Dough strips stick in the grooves of a noodle cutter. This part lifts them out as the cutter turns.

Datum: the cutter's axis and mid-length; x points to the line of contact, y along the tangent, the way the groove floor moves there.
- The cutter is 17 mm in diameter, with 30 grooves 2.46 mm wide and 11 mm across their floors. Groove centres run from -68.4 to 70.8 mm, every 4.8 mm.
- The part must touch every floor at x=5.5, y=0, all along the cutter, and stay clear of the lands elsewhere.
- A stainless bar, 5 mm square, centred at x=4, y=13.1, carries it. The bar is held only at its ends, in 5.1 mm square holes in two plates 146 mm apart. It slides out lengthwise, and must then free the part.
- Food contact, dry brushing, slow hand-cranked turning.
- Two in each machine, 100,000 a year.

The teeth rub on steel floors, must flex and touch food, so the comb is moulded in acetal. Thirty teeth in one shot also keep their pitch.

Each tooth is 2 mm wide, which leaves 0.23 mm on each side in its groove, 1.2 mm thick and 9 mm long. Its chisel tip, with a 0.4 mm land, is moulded 0.65 mm inside the floor's radius. The bar turns a little in its holes, which takes up 0.26 mm; the other 0.39 mm presses the tip on the floor with about 1.2 N (modulus 2,700 MPa) and a strain of 0.9%. Some of that force will creep away; this is to be tested.

All the teeth together then push with about 37 N, which would bow a plastic spine. So the spine is a channel with walls of 1.4 to 1.6 mm that grips the steel bar. The bar bends only 0.15 mm at mid-length. But the teeth also turn the bar in its holes, by about 0.02 rad, and their tips, 13.1 mm from its centre, give way by 0.26 mm. Tips moulded only 0.4 mm inside the floor's radius would keep about 0.1 mm of preload at mid-length, which creep and moulding tolerances can use up. With 0.65 mm they keep 0.24 mm there. Five small nibs press the bar against one jaw, yet let it slide out. The spine starts 9 mm from the axis, 0.5 mm clear of the lands.

The part in CadQuery (millimetres):

```python
"""Fine comb."""

import cadquery as cq

WIDTH = 144
INNER = WIDTH / 2 + 1  # inner faces of the plates
CUTS = {"Fine": 2.4, "Medium": 4.5, "Wide": 8}
ROOT_D = 11
SIDE_PLAY = 0.06
CUTTER_END = WIDTH / 2
TOOTH_T = 1.2
TOOTH_L = 9
TOOTH_TIP = 0.4
PRELOAD = 0.65  # the bar's turn in its holes takes up 0.26 of it
COMB_WALL = 1.6
NIBS, NIB_PITCH, NIB_R, NIB_GRIP = 5, 32, 1, 0.25
BAR = 5
BAR_AT = (ROOT_D / 2 + 1 - BAR / 2, TOOTH_L + COMB_WALL + BAR / 2)


def grooves(cut, driven):
    """(from, to) of each groove; a drive cutter begins with a land, and its partner with a groove."""
    starts = [-WIDTH / 2 + (2 * k + (not driven)) * cut for k in range(round(WIDTH / cut / 2))]
    return [(z - SIDE_PLAY / 2, z + cut + SIDE_PLAY / 2) for z in starts]


def comb_channel():
    """The room for the bar; nibs on the outer jaw press it against the inner one."""
    floor = BAR_AT[0] - BAR / 2
    nibs = (
        cq.Workplane("YZ", origin=(floor, BAR_AT[1] + BAR / 2 + NIB_R - NIB_GRIP, 0))
        .rarray(1, NIB_PITCH, 1, NIBS)
        .circle(NIB_R)
        .extrude(2 * BAR)
    )
    return (
        cq.Workplane("YZ", origin=(floor, BAR_AT[1] + 0.1 / 2, 0))
        .rect(BAR + 0.1, 2 * INNER)
        .extrude(2 * BAR)
        .cut(nibs)
    )


def make_comb(cut):
    """The chisel tips are drawn into the groove floors by their preload."""
    back, face, tip = ROOT_D / 2, ROOT_D / 2 + TOOTH_T, ROOT_D / 2 - PRELOAD
    spine = (
        cq.Workplane("YZ", origin=(back, BAR_AT[1], 0))
        .rect(BAR + 2 * COMB_WALL, 2 * CUTTER_END)
        .extrude(TOOTH_T)
    )
    jaws = (
        cq.Workplane("ZY", origin=(back, BAR_AT[1], 0))
        .rect(2 * CUTTER_END, BAR + 2 * COMB_WALL)
        .extrude(back - (BAR_AT[0] - BAR / 2 - COMB_WALL), taper=1)
    )
    tooth = (
        cq.Workplane("XY")
        .polyline([(tip, 0), (tip + TOOTH_TIP, 0), (tip + TOOTH_T, TOOTH_T - TOOTH_TIP), (face, TOOTH_L), (back, TOOTH_L)])
        .close()
        .extrude(cut / 2 - 0.2, both=True)
        .val()
    )
    teeth = (
        cq.Workplane("XY")
        .pushPoints([(0, 0, (start + end) / 2) for start, end in grooves(cut, False)])
        .eachpoint(lambda loc: tooth.moved(loc))
    )
    return spine.union(jaws).cut(comb_channel()).union(teeth)


result = make_comb(CUTS["Fine"])
```
